Design the fuel cap for a sea-going target aircraft. Deck crews open it with wet gloves and no tool.

It screws into an anodised aluminium neck with an M24 × 1.5 thread, 14 mm deep. The neck's top face is the datum; it is 30 mm across and stands about 12 mm proud of the skin. On it lies a rubber washer, 24 × 30 × 1.5 mm, which should end up squeezed to 1.2 mm. The parachute hatch begins 45 mm behind the neck's axis and has to lift off freely.

Petrol gets on the underside, salt water and sun on the top. The aircraft floats after landing, so the cap must keep the sea out of the tank. Quantity: 60 a year.

Wet gloves need diameter. A 62 mm head gives a hand 31 mm of leverage on a 12 mm radius thread, and still ends 14 mm short of the hatch. It is 12 mm thick with 4 mm rounded edges, and its underside stands clear of the skin, so fingers get hold of the rim. A smooth rim would still slip: squeezed with 100 N at a wet friction of 0.2, it would give a glove 2 × 100 × 0.2 × 0.031 = 1.2 N m, and the squeezed washer and the thread can take about 2 N m to break loose. So eight flutes 3 mm deep are milled down the rim with a 16 mm cutter, and thumb and finger push on their flanks. Even where a flank leans only 20° to the rim, the same squeeze holds 0.6 of its force instead of 0.2: 2 × 100 × 0.6 × 0.028 = 3.4 N m.

Acetal withstands petrol, and a plastic thread does not seize in an aluminium neck after salt water. The bar must be a black, UV-stabilised grade, as plain acetal turns chalky and brittle in the sun. It turns cleanly from bar, stem first, then the top in soft jaws.

The stem is 12 mm long. With the washer at 1.2 mm it reaches 10.8 mm into the neck, so the head always seats before the stem bottoms. Its first 4 mm are relieved to 21.8 mm, which clears the washer and gives the threading tool a run-out; 8 mm of thread remain. A dish of 44 × 4 mm in the top saves about 9 g.

CAD program (build123d, mm):

```python
"""Filler cap, stem down. z = 0 is the underside of its head, 1.2 mm above the neck's top face."""

from build123d import *

ON_Z = (Align.CENTER, Align.CENTER, Align.MIN)
UNDER_Z = (Align.CENTER, Align.CENTER, Align.MAX)
FILLER_THREAD = 24
CAP_D = 62
CAP_H = 12
CAP_EDGE = 4
CAP_STEM, CAP_DISH, CAP_RELIEF = 12, (44, 4), (21.8, 4)
FLUTES, FLUTE_D, FLUTE_DEPTH = 8, 16, 3  # grip for wet gloves

with BuildPart() as cap:
    Cylinder(CAP_D / 2, CAP_H, align=ON_Z)
    fillet(cap.edges().filter_by(GeomType.CIRCLE), CAP_EDGE)
    with Locations((0, 0, CAP_H)):
        Cylinder(CAP_DISH[0] / 2, CAP_DISH[1], align=UNDER_Z, mode=Mode.SUBTRACT)
    Cylinder(CAP_RELIEF[0] / 2, CAP_RELIEF[1], align=UNDER_Z)
    with Locations((0, 0, -CAP_RELIEF[1])):
        Cylinder(FILLER_THREAD / 2, CAP_STEM - CAP_RELIEF[1], align=UNDER_Z)
    chamfer(cap.edges().sort_by(Axis.Z)[0], 1)
    with PolarLocations(CAP_D / 2 - FLUTE_DEPTH + FLUTE_D / 2, FLUTES):
        Cylinder(FLUTE_D / 2, 3 * CAP_H, mode=Mode.SUBTRACT)  # flutes, right down the rim

result = cap.part
```
